- Role: carry torque from a spur gear to a reducer's input gear, in a robot's elbow, while another shaft runs through the middle.
- Datum: the rear face of the ball bearing that locates it; positions count forward.
- Spur gear: 40 mm bore, from −19 to 0. Ball bearing: 40 mm bore, 0 to 12.
- Two lip seals for a 45 mm shaft, at 15 to 22 and 216 to 224.
- Reducer's input gear: 40 mm bore, from 240 to 266. Both gears are shrunk on, with 0.06 mm of interference, and keyed, 8 × 5 mm keys.
- Inner shaft: 25 mm, passing right through. A needle bearing in this part, 25 × 32 × 14 mm, supports it near the spur gear.
- Torque 15.8 N m at peak; up to 2460 rpm. Grease at both ends.
- 800 a year.

Bearing and gears want 40 mm and the seals 45 mm, so the piece is a tube with a thicker body. The body's ends serve as shoulders for the ball bearing and the input gear. I cut it from drawn 42CrMo4, 282 mm long, and turn the ends. The seals rub at π × 0.045 × 2460 / 60 = 5.8 m/s, so their track is nitrided and ground. A 3 mm cone from 42.4 mm opens both seals' lips, as the tube goes in from the front, rear end first.

The bore is 29 mm, which clears the inner shaft by 2 mm all round. The needle bearing sits under the thick body, where at least 5 mm of wall holds its press fit. A 32.2 mm way from the rear end lets its cup slide in freely.

That way leaves only 0.9 mm under the rear keyseat. The torque asks little of it: shear in that thin wall is 15,800 / (2 × 1,000 × 0.9) = 9 MPa, and the shrink fit shares the torque with the key. The shrink fit's own squeeze is the greater load. With a spur gear 104 mm across its tooth roots, it presses with 0.06 / 40 × 210,000 / (4.68 + 1.35) = 52 MPa, which puts 52 × 20 = 1,040 N round the ring for each mm of length. The thin wall alone would see 1,040 / 0.9 = 1,160 MPa and yield. So the key must go in before the gear and fit its seat without play. Key and wall then share the squeeze over 3.9 mm, at 1,040 / 3.9 = 267 MPa, and on that condition I accept the wall.

The model, in CadQuery:

```python
"""Roll tube, along z with its front toward +z. z = 0 is its rear end, 18 mm behind the brief's datum."""

import cadquery as cq

PRESS = 0.02
BEARING_FIT = 0.01
LEAD = 0.5
LARGE_NEEDLE_BEARING = (25, 32, 14)
ROLL_SEAL = (45, 62, 8)
LARGE_KEY = (8, 5, 3, 12)  # width, height, sunk, length
ROLL_TUBE_D, ROLL_TUBE_BORE, ROLL_TUBE_BODY_D, ROLL_TUBE_LENGTH, ROLL_TUBE_SEATS = 40, 29, ROLL_SEAL[0], 282, (30, 24)
SEAL_TRACK_D, ROLL_SHOULDER_D = ROLL_TUBE_BODY_D - 0.1, 42.4  # the roll tube's nitrided and ground body, h11, and where the cone that opens the seals begins


def keyseats(d, key, ends):
    """A shaft's keyseats, toward +x and open at those ends."""
    width, height, sunk, length = key
    slot_d, straight = width - PRESS, length - width / 2
    return (
        cq.Workplane("YZ")
        .workplane(offset=d / 2 - sunk)
        .pushPoints([(0, end) for end in ends])
        .slot2D(2 * straight + slot_d, slot_d, 90)
        .extrude(height)
    )


ROLL_NEEDLE_SEAT = (ROLL_TUBE_SEATS[0], ROLL_TUBE_SEATS[0] + LARGE_NEEDLE_BEARING[2])
ROLL_CONE_END = ROLL_TUBE_SEATS[0] + 3

length = ROLL_TUBE_LENGTH
rear, front = ROLL_TUBE_SEATS[0], length - ROLL_TUBE_SEATS[1]
seat_r = (ROLL_TUBE_D + BEARING_FIT) / 2
body_r = SEAL_TRACK_D / 2
relief_r = (LARGE_NEEDLE_BEARING[1] + 0.2) / 2
needle_r = (LARGE_NEEDLE_BEARING[1] - PRESS) / 2
bore_r = ROLL_TUBE_BORE / 2

outside = [
    (seat_r - LEAD, 0),
    (seat_r, LEAD),
    (seat_r, rear),
    (ROLL_SHOULDER_D / 2, rear),
    (body_r, ROLL_CONE_END),
    (body_r, front),
    (seat_r, front),
    (seat_r, length - LEAD),
    (seat_r - LEAD, length),
]
bore = [
    (bore_r + LEAD, length),
    (bore_r, length - LEAD),
    (bore_r, ROLL_NEEDLE_SEAT[1]),
    (needle_r, ROLL_NEEDLE_SEAT[1]),
    (needle_r, ROLL_NEEDLE_SEAT[0]),
    (relief_r, rear - 1),
    (relief_r, LEAD),
    (relief_r + LEAD, 0),
]

shaft = (
    cq.Workplane("XZ")
    .polyline(outside + bore)
    .close()
    .revolve(360, (0, 0, 0), (0, 1, 0))
    .cut(keyseats(ROLL_TUBE_D, LARGE_KEY, [0, length]))
)

result = shaft
```
